- The plate that ties a mobile robot's chassis, rear castors, skirts and cabinet together. Plan 585 × 800 mm, corners R32. Datum: its middle, front at −y.
- Bolts into the chassis, M6, at x = ±150: y = −313, −267, −230, 60, 127, 173, 222, 272, 318. Chassis flanges support it out to x = ±165.
- The cabinet is located by two 6 mm dowels at (±150, 163.5).
- Rear castor brackets, M6 from below: x = ±191 and ±247, y = 233 and 367. Each castor pushes up with up to 800 N, as far out as x = 244.
- Rocker stop screws, M6: (±173, −190) and (±173, 10).
- Wall strips, M4 from above: (±110, ±318); x = 203 at y = −260, 60, 260, and the same turned by 180°.
- Skirt flanges below, M4, flush on top: (±277.5, ±335), (±277.5, ±40), (±120, ±385).
- Power electrics below need access at y = −300 to −125.
- At most 9 kg; damp; 120 a year.

Rear castors decide the thickness. Their 800 N acts up to 79 mm outside the chassis flange, which is 63 N m on a strip about 154 mm wide. In 6.35 mm plate that is 61 MPa. In 3 mm it would be about 270 MPa, past the yield of 5052-H32.

The mass limit decides the material. This plate weighs about 7 kg in aluminium and 21 kg in steel.

Laser cutting gives the outline, the 244 × 175 mm hatch over the electrics and all the holes. Then:

- 18 clearance holes of 6.6 mm for the chassis and cabinet bolts;
- M6 and M4 threads cut straight into the plate, so brackets, stops and wall strips need no nuts;
- two holes reamed to 5.98 mm, in which the dowels stay pressed;
- 12 countersinks on top, which keep the skirts' screws flush.

The hatch has 15 mm corners and lies between the two bolt lines, so the strips that carry the cabinet stay whole.

The part in FreeCAD (millimetres):

```python
"""Base deck."""

import math

import FreeCAD as App
import Part
from FreeCAD import Vector

HEAVY = 6.35
CLEAR = {2: 2.4, 2.5: 2.9, 3: 3.4, 4: 4.5, 5: 5.5, 6: 6.6, 8: 9}  # clearance holes, ISO 273


def circle_of(pcd, n, start=0, step=None):
    return [(pcd / 2 * math.cos(a), pcd / 2 * math.sin(a)) for a in (math.radians(start + k * (step or 360 / n)) for k in range(n))]


def corners_of(w, h, x=0, y=0):
    return [(x + i * w / 2, y + k * h / 2) for i in (-1, 1) for k in (-1, 1)]


WIDTH, CORNER = 585, 32
LENGTH = 800
HALF_W, HALF_L = WIDTH / 2, LENGTH / 2
UNDERSIZE = 0.02  # of a hole that a dowel is pressed into
POSTS = [(x, y) for y in (-290, 150, 295) for x in (-150, 150)]
TUB_SCREWS = [(x, y) for y in (-230, 60, 222) for x, _ in POSTS[:2]]
SPACER_SCREWS = circle_of(46, 2, 90)
DECK_PIN = (0, 13.5)
PIVOT_Y = -90
ROCKER_X, STOP_ARM = 166, 100
STOPS = [(side * (ROCKER_X + 7), PIVOT_Y + way * STOP_ARM) for side in (-1, 1) for way in (-1, 1)]
CASTOR_X = 219
CASTOR_Y = (-310, 300)
STOOL_L = 102
STOOL_SCREWS = corners_of(56, STOOL_L + 32)
SKIRT_SCREWS = [(x, y) for x in (-HALF_W + 15, HALF_W - 15) for y in (-335, -40)] + [(x, -HALF_L + 15) for x in (-120, 120)]
WAIST_X = 215
WAIST_Y = 330
WAIST_END_SCREWS = (-110, 110)
WAIST_SIDE_SCREWS = (-260, 60, 260)
HATCH, HATCH_Y = (244, 175, 15), -212.5  # from the cabinet down to the base's electrics, for cables and for service


def discs(d, spots):
    """Cylinders of one diameter, as high as the deck."""
    return [Part.makeCylinder(d / 2, HEAVY, Vector(x, y, 0)) for x, y in spots]


def window(w, h, r, x=0, y=0):
    """Rectangle with round corners, as high as the deck."""
    box = Part.makeBox(w, h, HEAVY, Vector(x - w / 2, y - h / 2, 0))
    return box.makeFillet(r, [e for e in box.Edges if e.BoundBox.ZLength > HEAVY / 2])


def both_ends(spots):
    return spots + [(-x, -y) for x, y in spots]


def shifted(spots, x, y):
    return [(a + x, b + y) for a, b in spots]


SPACER_SPOTS = [p for post in POSTS for p in shifted(SPACER_SCREWS, *post)]


def countersinks(m, spots, z, way):
    """For ISO 10642 heads in the face at z, which looks that way."""
    holes = []
    for x, y in spots:
        head = Part.makeCone(1.12 * m, CLEAR[m] / 2, 1.12 * m - CLEAR[m] / 2, Vector(x, y, z), Vector(0, 0, -way))
        shank = Part.makeCylinder(CLEAR[m] / 2, 30, Vector(x, y, z - 15))
        holes.append(head.fuse(shank))
    return holes


WAIST_END_SPOTS = [(x, 12 - WAIST_Y) for x in WAIST_END_SCREWS]
WAIST_SIDE_SPOTS = [(WAIST_X - 12, y) for y in WAIST_SIDE_SCREWS]
STOOL_SPOTS = [p for side in (-1, 1) for p in shifted(STOOL_SCREWS, side * CASTOR_X, CASTOR_Y[1])]

deck = window(WIDTH, LENGTH, CORNER)
deck = deck.cut(window(*HATCH, y=HATCH_Y))
deck = deck.cut(discs(CLEAR[6], TUB_SCREWS + SPACER_SPOTS))
deck = deck.cut(discs(6 - UNDERSIZE, shifted(POSTS[2:4], *DECK_PIN)))
deck = deck.cut(discs(6, STOOL_SPOTS + STOPS))
deck = deck.cut(discs(4, both_ends(WAIST_END_SPOTS + WAIST_SIDE_SPOTS)))
deck = deck.cut(countersinks(4, both_ends(SKIRT_SCREWS), HEAVY, 1))  # a key reaches them through the 44 mm gap under the cabinet

result = deck
Part.show(result)
```
